- Closes the rear cylinder of a twin vacuum pump and leads its air to and from the front one.
- Datum: centre of the valve plate's top face (77 × 65 mm); y points to the rear.
- Valves: intake port at (−17, 0), exhaust port at (15, −8.5). Their air must stay apart.
- Four M5 screws at (±32.5, ±25). A 2.5 mm dowel at (28.5, 29.3) stands 3.5 mm high.
- A rubber seal in the plate closes the rim, a bar along x = 0 and an 8 mm ring round the centre, where a valve screw's hole comes through. The head must give it a flat face all along.
- Two tubes arrive from −y at x = ±13, 10.5 mm up, ending at y = −29. They are 12.9 mm wide, with 1.5 mm O-rings in 10.7 mm grooves at y = −32.
- The front head needs G1/4 ports on its outer end and G1/8 ports at its sides. The budget covers one main tool for both heads.
- Load: 90 kPa from outside. Up to 70 °C.
- 20,000 a year.

One tool for two heads means 40,000 castings a year, so I choose die-cast A380.

A 3.6 mm wall at x = 0 divides the inside into an inlet and an outlet chamber. Outer walls are 3 mm and the roof 2.5 mm. Over a chamber 30 mm wide, 90 kPa bends the roof with about 0.5 × 0.09 × (30 / 2.5)² = 6.5 MPa. Ribs on top add cooling surface.

All six port bosses are cast, with blind cores 6 mm deep. Here only the two that face the tubes are opened: 13 mm sockets, 7 mm deep, with a lead-in. The O-rings are squeezed to 1.15 mm, or 23%. A 9 mm hole goes on into each chamber. The other four bosses stay shut, so no plugs are needed.

The flange is 5 mm thick, and the walls are scooped out round its screws. The seal face is machined flat. A 2.8 mm hole for the off-centre dowel lets the head close one way round only.

The model, in CadQuery:

```python
"""Rear head."""

import math
import cadquery as cq

BLOCK_W, BLOCK_D, BLOCK_R = 77, 65, 6.5  # outline of head flange and valve plate
SCREW_X, SCREW_Y = 32.5, 25
SCREWS = [(i * SCREW_X, j * SCREW_Y) for i, j in ((-1, -1), (1, -1), (1, 1), (-1, 1))]
M5_CLEAR = 5.5
STOCK, WALL, DRAFT, CORE_DRAFT = 0.5, 3, 1.5, 2.5  # of the die castings
FLANGE_T, HEAD_H, ROOF_T = 5, 21, 2.5
HEAD_X, HEAD_Y, SIDE_R, END_R, SCOOP_R = 35, 30.5, 150, 100, 6.3
DIVIDER, POST_D = 3.6, 11  # wall between inlet and outlet chamber
RIB_PITCH, RIB_W, RIB_H = 4.85, 2.2, 1.2
RIB_LENGTHS = (57.5, 56.5, 42.5, 54, 52.5, 38, 34)  # from the middle outward
PORT_X, PORT_Z, BOSS_D, BOSS_ROOT, BLEND = 13, 10.5, 20, 0.3, 1.5
END_FACE, SIDE_FACE = 35.5, 40  # faces of the bosses
END_CORE, SIDE_CORE, CORE_DEPTH = 11.2, 8, 6  # blind as cast, so that one die serves both heads
PORT_DEPTH, SOCKET_DEPTH = 13, 7
TUBE_D, TUBE_BORE = 13, 9
DOWEL = (28.5, 29.3)
DOWEL_CLEAR, DOWEL_DEPTH = 2.8, 3.8


def polar(r, angle):
    return r * math.cos(math.radians(angle)), r * math.sin(math.radians(angle))


def peg(at, along, d, length, draft=0):
    """A round boss or hole that narrows by its draft."""
    at, along = cq.Vector(at), cq.Vector(along)
    if draft:
        end_r = d / 2 - length * math.tan(math.radians(draft))
        return cq.Workplane(obj=cq.Solid.makeCone(d / 2, end_r, length, at, along))
    return cq.Workplane(obj=cq.Solid.makeCylinder(d / 2, length, at, along))


def slab(bottom, top):
    """All that lies between two heights."""
    return cq.Workplane("XY", origin=(0, 0, bottom)).rect(120, 120).extrude(top - bottom)


def crossing(a, ra, b, rb):
    """Where two circles cross, on the side toward the middle of the head."""
    across = b - a
    t = (ra**2 - rb**2 + across.Length**2) / (2 * across.Length)
    foot = a + across.normalized() * t
    aside = cq.Vector(-across.y, across.x, 0).normalized() * math.sqrt(ra**2 - t**2)
    return min(foot + aside, foot - aside, key=lambda p: p.Length)


def corner(centre, start, end, r):
    """Start, middle and end of a rounded corner, from the directions of its ends."""
    start, end = start.normalized(), end.normalized()
    return [centre + start * r, centre + (start + end).normalized() * r, centre + end * r]


def end_y(x, inset):
    """The bowed end wall's y at x."""
    return HEAD_Y - END_R + math.sqrt((END_R - inset) ** 2 - x**2)


def quarter_outline(inset, r):
    """From the middle of a side round the screw to the end wall: arc middles and arc ends in turn."""
    depth = inset + r
    screw = cq.Vector(SCREW_X, SCREW_Y, 0)
    side, end = cq.Vector(HEAD_X - SIDE_R, 0, 0), cq.Vector(0, HEAD_Y - END_R, 0)
    p = crossing(side, SIDE_R - depth, screw, SCOOP_R + depth)
    q = crossing(end, END_R - depth, screw, SCOOP_R + depth)
    return [
        cq.Vector(HEAD_X - inset, 0, 0),
        *corner(p, p - side, screw - p, r),
        screw + (p + q - screw * 2).normalized() * (SCOOP_R + inset),
        *corner(q, screw - q, q - end, r),
    ]


def head_outline(inset):
    """The head's wall: four bowed sides, scooped out round the screws."""
    quarter = quarter_outline(inset, 4 - inset)
    return [
        *quarter,
        cq.Vector(0, HEAD_Y - inset, 0),
        *[cq.Vector(-p.x, p.y, 0) for p in reversed(quarter)],
    ]


def chamber_outline(inset):
    """The chamber right of the divider, rounded where it meets divider and post."""
    r, post = 2 - inset, POST_D / 2 + inset
    x = DIVIDER / 2 + inset + r
    top = cq.Vector(x, end_y(x, WALL + inset + r), 0)
    low = cq.Vector(x, math.sqrt((post + r) ** 2 - x**2), 0)
    left = cq.Vector(-1, 0, 0)
    return [
        *quarter_outline(WALL + inset, r),
        cq.Vector(10, end_y(10, WALL + inset), 0),
        *corner(top, top - cq.Vector(0, HEAD_Y - END_R, 0), left, r),
        None,  # straight along the divider
        *corner(low, left, low * -1, r),
        cq.Vector(post, 0, 0),
    ]


def closed_wire(half, z):
    """The upper half of an outline and its mirror image, as a wire at height z."""
    points = [p and cq.Vector(p.x, p.y, z) for p in half]
    points += [p and cq.Vector(p.x, -p.y, z) for p in half[-2:0:-1]]
    middles, ends = points[::2], points[1::2]
    starts = ends[-1:] + ends[:-1]
    return cq.Wire.assembleEdges(
        [
            cq.Edge.makeLine(a, b) if m is None else cq.Edge.makeThreePointArc(a, m, b)
            for a, m, b in zip(starts, middles, ends)
        ]
    )


def drafted(outline, z, height, angle):
    """The outline extruded upward, its walls leaning in."""
    lean = height * math.tan(math.radians(angle))
    wires = [closed_wire(outline(0), z), closed_wire(outline(lean), z + height)]
    return cq.Workplane(obj=cq.Solid.makeLoft(wires, True))


def head_bosses():
    """Face, outward way, length beyond the flange and cored diameter of each of the six."""
    ends = [
        (cq.Vector(i * PORT_X, j * END_FACE, PORT_Z), cq.Vector(0, j, 0), END_FACE - BLOCK_D / 2 + BOSS_ROOT, END_CORE)
        for i in (-1, 1)
        for j in (-1, 1)
    ]
    return ends + [
        (cq.Vector(i * SIDE_FACE, 0, PORT_Z), cq.Vector(i, 0, 0), SIDE_FACE - BLOCK_W / 2 + BOSS_ROOT, SIDE_CORE)
        for i in (-1, 1)
    ]


def head_wall():
    """The body above the flange, with the arched roots of the bosses blended into it."""
    up = cq.Vector(0, 0, 1)
    x, y = polar(BOSS_D / 2, CORE_DRAFT)
    dx, dy = polar(12, 270 + CORE_DRAFT)
    wall = drafted(head_outline, 0, HEAD_H + 2 * BLEND, CORE_DRAFT)
    for face, out, proud, core in head_bosses():
        root = (
            cq.Workplane(cq.Plane(face - out * proud, up.cross(out), out))
            .moveTo(x + dx, y + dy)
            .lineTo(x, y)
            .threePointArc((0, BOSS_D / 2), (-x, y))
            .lineTo(-x - dx, y + dy)
            .close()
            .extrude(-7)
        )
        wall = wall.union(root)
    wall = wall.cut(slab(-10, FLANGE_T / 2))
    edges = []  # where the roots meet the wall
    for face, out, proud, core in head_bosses():
        reach = up.cross(out) * 11 + up * 12
        near = (face - out * 10 - reach).toTuple()
        far = (face - out * (proud + 0.1) + reach).toTuple()
        edges += wall.edges(cq.selectors.BoxSelector(near, far, boundingbox=True)).vals()
    return wall.newObject(edges).fillet(BLEND).cut(slab(HEAD_H, HEAD_H + 10))


def join(foot, wall):
    """The two as one solid, with as little tolerance as their shared faces need."""
    for tol in (None, 1e-5, 1e-4, 1e-3):
        joined = foot.union(wall, tol=tol)
        if joined.solids().size() == 1 and joined.val().Volume() > wall.val().Volume():
            break
    return joined


def head_ribs():
    ribs = cq.Workplane("XY", origin=(0, 0, HEAD_H))
    for k, length in enumerate(RIB_LENGTHS):
        x = (k + 0.5) * RIB_PITCH
        ribs = ribs.pushPoints([(-x, 0), (x, 0)]).slot2D(length, RIB_W, 90)
    return ribs.extrude(RIB_H, taper=8).faces(">Z").edges().fillet(0.6)


def head_pads():
    """The raised fields between the ribs, round the middle."""
    top = cq.Workplane("XY", origin=(0, 0, HEAD_H))
    pads = top.rarray(5 * RIB_PITCH, 1, 2, 1).rect(2 * RIB_PITCH, 11).extrude(RIB_H, taper=8)
    pads = pads.union(top.rect(RIB_PITCH, 14).extrude(RIB_H, taper=8))
    for k in (-3, -2, 0, 2, 3):
        for end in (-1, 1):  # the grooves between the ribs end round
            pads = pads.cut(peg((k * RIB_PITCH, end * (5.5 if k else 7), HEAD_H), (0, 0, 1), 3, RIB_H, -8))
    return pads.union(peg((0, 0, HEAD_H), (0, 0, 1), 10, RIB_H, 8))


def head_casting():
    flange = cq.Sketch().rect(BLOCK_W, BLOCK_D).vertices().fillet(BLOCK_R)
    foot = (
        cq.Workplane("XY", origin=(0, 0, -STOCK))
        .placeSketch(flange)
        .extrude(FLANGE_T + STOCK, taper=DRAFT)
        .union(drafted(head_outline, 0, FLANGE_T + 2, CORE_DRAFT))
        .edges(cq.selectors.BoxSelector((-50, -50, FLANGE_T - 0.1), (50, 50, FLANGE_T + 0.1)))
        .fillet(0.8)
    )
    head = join(foot, head_wall())
    # web between the end bosses
    web = cq.Workplane("XY", origin=(0, 0, FLANGE_T - 2)).rect(PORT_X + 2, 2 * END_FACE - 2).extrude(WALL)
    head = head.union(web)
    for face, out, proud, core in head_bosses():
        boss = peg(face - out * proud, out, BOSS_D, proud, CORE_DRAFT)
        boss = boss.edges(cq.selectors.NearestToPointSelector(face.toTuple())).fillet(0.6)
        head = head.union(boss).cut(peg(face, out * -1, core, CORE_DEPTH, 4))
    room = drafted(chamber_outline, -STOCK, HEAD_H - ROOF_T + STOCK, CORE_DRAFT).faces(">Z").edges().fillet(0.8)
    head = head.cut(room).cut(room.mirror("YZ"))
    head = head.union(head_ribs()).union(head_pads())
    for side in (-1, 1):  # flow arrows
        arrow = (
            cq.Workplane(cq.Plane((side * 2.5 * RIB_PITCH, -24.8, HEAD_H), (-side, 0, 0), (0, 0, 1)))
            .polyline([(-0.8, -2.6), (0.8, -2.6), (0.8, 0.4), (1.6, 0.4), (0, 2.6), (-1.6, 0.4), (-0.8, 0.4)])
            .close()
            .extrude(0.9)
        )
        head = head.union(arrow)
    head = head.cut(peg((0, 0, HEAD_H + RIB_H), (0, 0, -1), 5.2, 2, 8))
    return head.cut(peg((0, 0, -STOCK), (0, 0, 1), 5.2, HEAD_H - WALL, CORE_DRAFT))  # cored post


head = head_casting().intersect(slab(0, HEAD_H + 10))
for x, y in SCREWS:
    head = head.cut(peg((x, y, 0), (0, 0, 1), M5_CLEAR, FLANGE_T))
head = head.cut(peg((*DOWEL, 0), (0, 0, 1), DOWEL_CLEAR, DOWEL_DEPTH))
for side in (-1, 1):
    mouth = (side * PORT_X, -END_FACE, PORT_Z)
    head = head.cut(peg(mouth, (0, 1, 0), TUBE_D, SOCKET_DEPTH))
    head = head.cut(peg(mouth, (0, 1, 0), TUBE_D + 1, 2, 30))  # lead-in for the O-ring
    head = head.cut(peg(mouth, (0, 1, 0), TUBE_BORE, PORT_DEPTH))

result = head
```
